Where a robot's cable harness leaves its first joint, we need a fitting that carries a cable gland and shuts the way into the base against dust and water. It turns with the turret, round a fixed tube that holds the cables.

From the turret's deck and the joint's axis:
- The deck has a bore of 65, free for 9 deep; a shaft seal lies below.
- The fixed tube is 50 across and stands 4 above the deck, with a collar of 48 up to 8.
- Two M5 threads lie 41 from the axis, opposite each other. Their line is turned 40° from the direction of the motor's flank.
- That flank is a flat wall 35 from the axis.
- The gland has an M50 × 1.5 thread, 10 long, and is 55 across flats.

The only load is the pull and twist of the cables. Make 100 a year.

The motor decides the shape. A round flange that reached past the screws would need a radius of about 47, and the motor's wall is at 35. So the flange is turned round, then milled to a radius of 34 with two ears of radius 6 for the screws. Turned by 40°, the nearer ear ends 32.4 from the axis on the motor's side.

Below it, a spigot of 64.97 × 8 centres the neck in the deck and stays 1 short of the seal. An O-ring in its middle closes the joint.

The bore is 54, which leaves 2 all round the fixed tube, up to 13 above the deck and so 5 clear of the collar. Above that follow 13 mm of M50 × 1.5 thread in a body of 60, with a wall of 5.

With hardly any load, 6061 turned from bar is enough. It is anodised against the shop's damp and dust.

The model, in FreeCAD:

```python
"""Cable neck."""

import math
import FreeCAD as App
import Part
from FreeCAD import Vector

FIT = 0.03
Z = Vector(0, 0, 1)
CLEARANCE = {3: 3.4, 4: 4.5, 5: 5.5, 6: 6.6, 8: 9, 10: 11, 12: 13.5, 16: 18}


def tangents(circles):
    """Round circles (x, y, r; anticlockwise): each arc's start, middle and end."""
    normals = [math.atan2(y1 - y0, x1 - x0) - math.acos((r0 - r1) / math.hypot(x1 - x0, y1 - y0))
               for (x0, y0, r0), (x1, y1, r1) in zip(circles, circles[1:] + circles[:1])]
    arcs = []
    for (x, y, r), a, b in zip(circles, normals[-1:] + normals, normals):
        sweep = (b - a) % math.tau
        arcs.append([Vector(x + r * math.cos(t), y + r * math.sin(t), 0) for t in (a, a + sweep / 2, b)])
    return arcs


def band(circles):
    """The face inside a band that is laid round circles."""
    arcs = tangents(circles)
    edges = []
    for arc, after in zip(arcs, arcs[1:] + arcs[:1]):
        edges.append(Part.Arc(*arc).toShape())
        edges.append(Part.LineSegment(arc[2], after[0]).toShape())
    return Part.Face(Part.Wire(edges))


ORING_ROOM = 1.6
ORING_GROOVE = 3
NECK_SEAT = 65  # in the turret, for the J1 seal and the cable neck


def oring_groove(d, z):
    """Round a spigot that enters a bore of d."""
    base = Vector(0, 0, z - ORING_GROOVE / 2)
    outside = Part.makeCylinder(d / 2, ORING_GROOVE, base)
    return outside.cut(Part.makeCylinder(d / 2 - ORING_ROOM, ORING_GROOVE, base))


J1_SEAL = (50, NECK_SEAT, 8)
NECK_D, NECK_H, NECK_SPIGOT, NECK_FLANGE, NECK_CIRCLE, NECK_THREAD = 60, 26, 8, 5, 82, 50
HARNESS_GLAND = (55, 10, 40)  # M50 x 1.5: across its flats, thread, height
NECK_SCREW = 5
NECK_EAR, NECK_BORE, NECK_SPIGOT_R = 6, J1_SEAL[0] + 4, (NECK_SEAT - FIT) / 2
NECK_OUTLINE = [circle for side in (1, -1) for circle in ((side * NECK_CIRCLE / 2, 0, NECK_EAR), (0, 0, NECK_SEAT / 2 + 1.5))]
NECK_TAP_DEPTH = HARNESS_GLAND[1] + 3


def neck_profile(thread_bore):
    """The cable neck while its flange is still round."""
    rim, step = NECK_CIRCLE / 2 + NECK_EAR + 0.5, NECK_H - NECK_TAP_DEPTH
    return [(NECK_BORE / 2, -NECK_SPIGOT), (NECK_SPIGOT_R - 0.5, -NECK_SPIGOT), (NECK_SPIGOT_R, 0.5 - NECK_SPIGOT), (NECK_SPIGOT_R, 0), (rim, 0), (rim, NECK_FLANGE),
            (NECK_D / 2, NECK_FLANGE), (NECK_D / 2, NECK_H), (thread_bore / 2, NECK_H), (thread_bore / 2, step), (NECK_BORE / 2, step)]


points = [Vector(r, 0, z) for r, z in neck_profile(NECK_THREAD)]
neck = Part.Face(Part.makePolygon(points + points[:1])).revolve(Vector(0, 0, 0), Z, 360)

outline = band(NECK_OUTLINE)
outline.translate(Z * -NECK_H)
neck = neck.common(outline.extrude(Z * (2 * NECK_H)))

holes = [Part.makeCylinder(CLEARANCE[NECK_SCREW] / 2, NECK_FLANGE + 1, Vector(side * NECK_CIRCLE / 2, 0, -0.5))
         for side in (1, -1)]
neck = neck.cut(holes)
neck = neck.cut(oring_groove(NECK_SEAT, -NECK_SPIGOT / 2))

result = neck
Part.show(result)
```
